In a single-acting clamp cylinder, this part turns air pressure into thrust and carries the gripping head. Heights are from the floor of the 12 mm bore, where it rests.

Requirements:
- Carry a 12 x 9 x 2 mm cup seal, lips toward the floor, and behind it a split 12 x 10 x 2 mm wear ring.
- The air port opens between 0.1 and 5.1 mm. The seal must stay ahead of it, and air must get under the piston.
- Centre a return spring of 9.6 mm inner diameter that seats at 8.3 mm.
- Slide in a 6 mm reamed bronze bearing whose inner face, at 19.4 mm, ends the 10 mm stroke.
- End at 38.7 mm in the head's socket, 2 mm deep and 6.06 x 5.1 mm. An M3 screw reaches 6 mm in.
- Bear 66 N up to 26.5 mm off axis, plus 11 N sideways 15 mm ahead.
- 3,000 a year.

One turned piece of stainless 303 avoids a joint between piston and rod, and bare steel needs no plating to resist damp air.

A 6 mm boss, 1.5 mm long, meets the floor and leaves a ring of space for air. The wear ring's groove comes next, then the seal's groove from 5.2 mm, just past the port. The lands are 11.7 mm or less, so the steel stays off the bore.

A 9.3 mm pilot centres the spring. Its face is at 9.4 mm, exactly one stroke from the bearing. Beside it an undercut, 5.6 mm in diameter, lets the grinding wheel run out, so the rod keeps its 5.96 mm right up to it.

Flats 5 mm apart key the head. The M3 thread is 7.5 mm deep, more than the screw needs. The offset load bends this end with 66 × 26.5 = 1,750 N mm. On about 18 mm³ of section modulus that is 97 MPa. The side load adds about 11 MPa, and the sum is well below yield.

The model, in CadQuery:

```python
"""Piston rod."""

import cadquery as cq

LEAD_IN = 0.3
M2, M3, M5 = 2, 3, 5
PITCH = {M2: 0.4, M3: 0.5, M5: 0.8}
BODY_L = 32.5
REAR_WALL = 2
ROD_D, ROD_PLAY, ROD_OUT = 6, 0.04, 8.2  # its end lies in the head's socket
ROD_FLATS, ROD_FLATS_L = 5, 2.5  # they key the head
ROD_THREAD_L, ROD_DRILL_L, ROD_CSK = 7.5, 9.5, 3.4
UNDERCUT_D, UNDERCUT_W = 5.6, 1.1  # run-out for the grinding wheel
BOSS_D, BOSS_L = 6, 1.5  # leaves room for the air under the piston
HEEL_D, COLLAR_D, COLLAR_L = 11, 11.4, 0.8  # the collars behind and ahead of the wear ring
WEAR_ID = 10
WEAR_GROOVE_W = 2.1
SEAL_ID = 9
SEAL_GROOVE_W = 2.2
LAND_D, LAND_L = 11.7, 0.9
PILOT_D, PILOT_L = 9.3, 1.1  # centres the spring and ends the stroke
ROD_END_Z = BODY_L + ROD_OUT
ROD_L = ROD_END_Z - REAR_WALL
WEAR_GROOVE_Z = BOSS_L + COLLAR_L
SEAL_GROOVE_Z = WEAR_GROOVE_Z + WEAR_GROOVE_W + COLLAR_L
PISTON_L = SEAL_GROOVE_Z + SEAL_GROOVE_W + LAND_L


def circle_at(edge, z, d):
    """Whether the edge is a round one of diameter d at height z."""
    return edge.geomType() == "CIRCLE" and abs(edge.Center().z - z) < 1e-4 and abs(2 * edge.radius() - d) < 1e-4


steps = [(BOSS_D, BOSS_L), (HEEL_D, COLLAR_L), (WEAR_ID, WEAR_GROOVE_W), (COLLAR_D, COLLAR_L), (SEAL_ID, SEAL_GROOVE_W), (LAND_D, LAND_L),
         (PILOT_D, PILOT_L), (UNDERCUT_D, UNDERCUT_W), (ROD_D - ROD_PLAY, ROD_L - PISTON_L - PILOT_L - UNDERCUT_W)]
rod = cq.Workplane("XY")
z = 0
for d, length in steps:
    rod = rod.add(cq.Workplane("XY", origin=(0, 0, z)).circle(d / 2).extrude(length))
    z += length
rod = rod.combine()

lead_ins = [(0, BOSS_D), (BOSS_L, HEEL_D), (ROD_L, ROD_D - ROD_PLAY), (PISTON_L, LAND_D), (PISTON_L + PILOT_L, PILOT_D)]
rod = rod.edges().filter(lambda e: any(circle_at(e, z, d) for z, d in lead_ins)).chamfer(LEAD_IN)

rod = (
    rod.faces(">Z").workplane(origin=(0, 0, ROD_L)).cskHole(M3, ROD_CSK, 60, ROD_THREAD_L)
    .faces(">Z").workplane(origin=(0, 0, ROD_L)).hole(M3 - PITCH[M3], ROD_DRILL_L)
)
flats = (
    cq.Workplane("XY", origin=(0, 0, ROD_L))
    .pushPoints([(0, side * (ROD_FLATS + ROD_D) / 2) for side in (-1, 1)])
    .rect(ROD_D, ROD_D)
    .extrude(-ROD_FLATS_L)
)
result = rod.cut(flats)
```
